In a toy's gearbox this gear takes the drive from the motor round a right angle and passes it on. Heights are from the motor's axis, which crosses the gear's own axis squarely. The motor's acetal pinion has 10 teeth of module 0.5, shifted by +0.3, and reaches from 5 to 10 mm from the gear's axis; the gear turns 2.9 times slower. It then drives an acetal wheel of 33 teeth, module 0.5, shifted by -0.3, which lies between heights 0.2 and 2.9 mm, 10.5 mm away, and is to turn 3.67 times slower again. The gear runs on a fixed 1.5 mm steel pin between bosses at -6.05 and +7.6 mm. The motor turns at 7,000 rpm and stalls at 2.2 mN m on the toy's cells. The box is greased, and 100,000 gears are needed a year.

The ratios fix the teeth: 29 face teeth for the motor's pinion and a 9-tooth pinion for the wheel. Stalled, the gear carries 2.2 x 2.9 = 6.4 mN m, which is only 2.8 N at the small pinion's 2.25 mm pitch radius. So plastic will do, and PA6 runs well against the acetal on both sides.

Everything is one moulding that parts at the crown's disc, so one core forms both sets of teeth and keeps them concentric. The disc is 16.5 mm across and 1.5 mm thick. A plain shoulder ties the small pinion's teeth together at their foot.

The face teeth push the gear away from the motor, onto the lower boss, and I set their height so that they mesh fully there. The gear is 13.2 mm long in a space of 13.65 mm, which leaves play for damp swelling. Long hubs on the 1.6 mm bore keep it from tilting.

CAD program (CadQuery, mm):

```python
"""Crown gear."""

import math
import cadquery as cq

DRAFT = 0.6
RUN = 0.3  # clearance from a pinion's tips to the root of the face teeth
MODULE, PRESSURE_ANGLE, BACKLASH, SHIFT = 0.5, 20, 0.14, 0.3
MOTOR_TEETH = 10
CROWN_TEETH = 29
CROWN_PINION = 9
IDLER_TEETH = 33
IDLER_PINION = 10
OUTPUT_TEETH = 48
FACE_IN, FACE_OUT, FACE_ADDENDUM, CROWN_DISC = 0.3, 0.9, 0.35, 1.5  # face teeth reach so far inside and outside their pitch circle, and past the pinion's
MOTOR_Y, IDLER_Y = -4.3, -3.5
IDLER_X = -math.sqrt((MODULE * (IDLER_PINION + OUTPUT_TEETH) / 2) ** 2 - IDLER_Y**2)
CROWN_X = IDLER_X - math.sqrt((MODULE * (CROWN_PINION + IDLER_TEETH) / 2) ** 2 - (IDLER_Y - MOTOR_Y) ** 2)
GEAR_PLAY = 0.2
GEAR_HUB_D = 3.8
GEAR_BORE = 1.6
GEARS_FROM = -6
IDLER_FROM = 0.2
IDLER_TO = 2.9
CROWN_TO = 7.2


def polar(radius, angle):
    return radius * math.cos(math.radians(angle)), radius * math.sin(math.radians(angle))


def post(d, z0, z1, draft=DRAFT):
    """A round boss, d across at z0, that narrows toward z1."""
    return cq.Workplane("XY", origin=(0, 0, z0)).circle(d / 2).extrude(z1 - z0, taper=draft)


def half_tooth(teeth, shift, radius):
    """Half the angle that an involute tooth fills at that radius, in radians."""
    pressure = math.radians(PRESSURE_ANGLE)
    involute = lambda angle: math.tan(angle) - angle
    thinner = BACKLASH * (0.25 if shift > 0 else 0.75) / MODULE
    return (math.pi / 2 + 2 * shift * math.tan(pressure) - thinner) / teeth + involute(pressure) - involute(math.acos(min(MODULE * teeth / 2 * math.cos(pressure) / radius, 1)))


def tip_radius(teeth, shift):
    """A wheel's teeth are a tenth longer than standard, so that they stay in mesh when the play is taken up."""
    return MODULE * (teeth / 2 + shift + (1.1 if shift < 0 else 1))


def spur_gear(teeth, shift, turn, z0, z1):
    """Involute teeth with profile shift and round roots; one tooth points along the angle turn."""
    root_r, foot_r, tip_r = MODULE * (teeth / 2 + shift - 1.4), MODULE * (teeth / 2 + shift - 1), tip_radius(teeth, shift)
    base_r = MODULE * teeth / 2 * math.cos(math.radians(PRESSURE_ANGLE))
    half = lambda r: math.degrees(half_tooth(teeth, shift, r))
    radii = (foot_r, (max(foot_r, base_r) + tip_r) / 2, tip_r)
    outline = cq.Workplane("XY", origin=(0, 0, z0)).moveTo(*polar(foot_r, turn - half(foot_r)))
    for k in range(teeth):
        at = turn + 360 * k / teeth
        rise, fall = [polar(r, at - half(r)) for r in radii], [polar(r, at + half(r)) for r in radii[::-1]]
        outline = (
            outline.threePointArc(rise[1], rise[2])
            .lineTo(*fall[0])
            .threePointArc(fall[1], fall[2])
            .threePointArc(polar(root_r, at + 180 / teeth), polar(foot_r, at + 360 / teeth - half(foot_r)))
        )
    return outline.close().extrude(z1 - z0)


def crown_root(pinion_teeth, shift):
    """From a pinion's axis to the root of the face teeth that it runs in."""
    return tip_radius(pinion_teeth, shift) + RUN


def crown_teeth(teeth, pinion_teeth, shift, side, turn):
    """Face teeth for a pinion whose axis lies in z = 0; they stand on that side of it."""
    pitch_r, root = MODULE * teeth / 2, crown_root(pinion_teeth, shift)
    levels = (MODULE * pinion_teeth / 2 - FACE_ADDENDUM, tip_radius(pinion_teeth, shift))

    def section(radius):
        """At each radius a tooth is that of a rack, whose pitch and pressure angle grow outward."""
        rolling = radius * pinion_teeth / teeth
        slope = math.tan(math.acos(pitch_r * math.cos(math.radians(PRESSURE_ANGLE)) / radius))
        tip, knee = [rolling * (math.pi / pinion_teeth - half_tooth(pinion_teeth, shift, rolling)) - BACKLASH / 2 + (z - rolling) * slope for z in levels]
        corners = [(tip, levels[0]), (knee, levels[1]), (knee + 0.02, root)]
        return [(way * half, side * z) for way in (-1, 1) for half, z in corners[::way]]

    tooth = (
        cq.Workplane("YZ", origin=(pitch_r - FACE_IN, 0, 0))
        .polyline(section(pitch_r - FACE_IN))
        .close()
        .workplane(offset=FACE_IN + FACE_OUT)
        .polyline(section(pitch_r + FACE_OUT))
        .close()
        .loft(ruled=True, combine=False)
        .val()
    )
    return cq.Workplane("XY").polarArray(0, turn, 360, teeth).eachpoint(lambda loc: tooth.moved(loc))


CROWN_D = MODULE * CROWN_TEETH + 2 * FACE_OUT + 0.2
IDLER_BEARING = math.degrees(math.atan2(IDLER_Y - MOTOR_Y, IDLER_X - CROWN_X))  # from the crown gear's pin to the idler's

root_z = -crown_root(MOTOR_TEETH, SHIFT)
part = post(CROWN_D, root_z - CROWN_DISC, root_z, draft=0)
part = part.union(crown_teeth(CROWN_TEETH, MOTOR_TEETH, SHIFT, -1, 180 + 180 / CROWN_TEETH))
part = part.union(post(GEAR_HUB_D, GEARS_FROM, root_z - CROWN_DISC, draft=0))

# The pinion's teeth start just short of the wheel that they drive, and a plain shoulder ties their ends together.
start, end = IDLER_FROM - 3 * GEAR_PLAY, IDLER_TO + 2 * GEAR_PLAY
part = part.union(post(2 * tip_radius(CROWN_PINION, SHIFT) + 0.2, root_z, start))
part = part.union(spur_gear(CROWN_PINION, SHIFT, IDLER_BEARING, start, end))
part = part.union(post(GEAR_HUB_D - 0.5, end, CROWN_TO))  # the long hub keeps it from tilting

part = part.cut(post(GEAR_BORE, GEARS_FROM, CROWN_TO, draft=0))
part = part.faces("<Z").edges(cq.selectors.RadiusNthSelector(0)).chamfer(0.25)

result = part
```
